Three gas cells stand side by side, 36 mm apart, on a plate 150 mm long that is held at 50 °C, and in each of them infrared light must cross a stream of moist gas, in two of them helium at 200 ml/min. A light source screws into one end and a detector into the other, each with an M12 x 1 nose 7 mm long, a flange 22 mm across and a 15 x 1.8 O-ring under it; two M5 tube fittings go on the face away from the plate. From the middle of the cell's foot, M4 screws pass through at (10, 45) and (-10, -45) mm, the long way being y, and the instrument's yearly run takes 450 cells.

A long path gives more absorption, so the cell uses the plate's whole 150 mm, which leaves 136 mm between the two noses. The bore is only 8 mm. The cell holds about 7 ml between the noses, and 200 ml/min renews this in about 2 s.

Light in such a narrow bore meets the wall many times. The cell is therefore machined from free-cutting brass bar and plated with 2 µm of gold, which reflects infrared well and does not tarnish in moist gas.

The bar is 31.75 x 25.4 mm, which leaves 4 mm between neighbours and holds the 22 mm flanges. Each end has a groove 1.4 mm deep, which squeezes the 1.8 mm ring by 22 %. The gas ports lie 17 mm from the ends, clear of the threads, so about 10 mm of the path behind each nose is swept poorly.

The model, in CadQuery:

```python
"""Infrared cell."""

import math
import cadquery as cq

TAP_DRILL = {3: 2.5, 4: 3.3, 5: 4.2, 8: 6.8, 12: 11}
CLEAR = {3: 3.4, 4: 4.5, 8: 9}
PORT, PORT_DEEP = 5, 6  # gas ports M5
SEAL_GROOVE = 2.381
SEAL_DEEP = 1.4
CELL_SEAL = 16.8
CELL_W, CELL_L, CELL_H, CELL_BORE, CELL_PORT, CELL_SCREW = 31.75, 150, 25.4, 8, 58, (10, 45)


def tapped(m, depth, pilot):
    """The thread in the -Y end; its tap drill has a 140 degree point."""
    drill = TAP_DRILL[m] / 2
    return (
        cq.Workplane("XY", origin=(0, -CELL_L / 2, CELL_H / 2))
        .polyline([
            (0, 0),
            (m / 2, 0),
            (m / 2, depth),
            (drill, depth),
            (drill, pilot),
            (0, pilot + drill * math.tan(math.radians(20))),
        ])
        .close()
        .revolve(360, (0, 0, 0), (0, 1, 0))
    )


def seal_groove(mean_d):
    """The groove of a face seal, sunk into the -Y end."""
    return (
        cq.Workplane("XZ", origin=(0, -CELL_L / 2, CELL_H / 2))
        .circle((mean_d + SEAL_GROOVE) / 2)
        .circle((mean_d - SEAL_GROOVE) / 2)
        .extrude(-SEAL_DEEP)
    )


cell = cq.Workplane("XY").box(CELL_W, CELL_L, CELL_H, centered=(True, True, False))

# the light path
light_path = (
    cq.Workplane("XZ", origin=(0, 0, CELL_H / 2))
    .circle(CELL_BORE / 2)
    .extrude(CELL_L / 2, both=True)
)
cell = cell.cut(light_path)

for tool in (tapped(12, 8, pilot=10), seal_groove(CELL_SEAL)):
    cell = cell.cut(tool).cut(tool.mirror("XZ"))

ports = [(0, s * CELL_PORT) for s in (-1, 1)]
screws = [(s * CELL_SCREW[0], s * CELL_SCREW[1]) for s in (-1, 1)]
cell = (
    cell.faces(">Z").workplane(origin=(0, 0, CELL_H))
    .pushPoints(ports)
    .cboreHole(TAP_DRILL[PORT], PORT, PORT_DEEP, depth=CELL_H / 2)
    .faces(">Z").workplane(origin=(0, 0, CELL_H))
    .pushPoints(screws)
    .hole(CLEAR[4])
)

result = cell
```
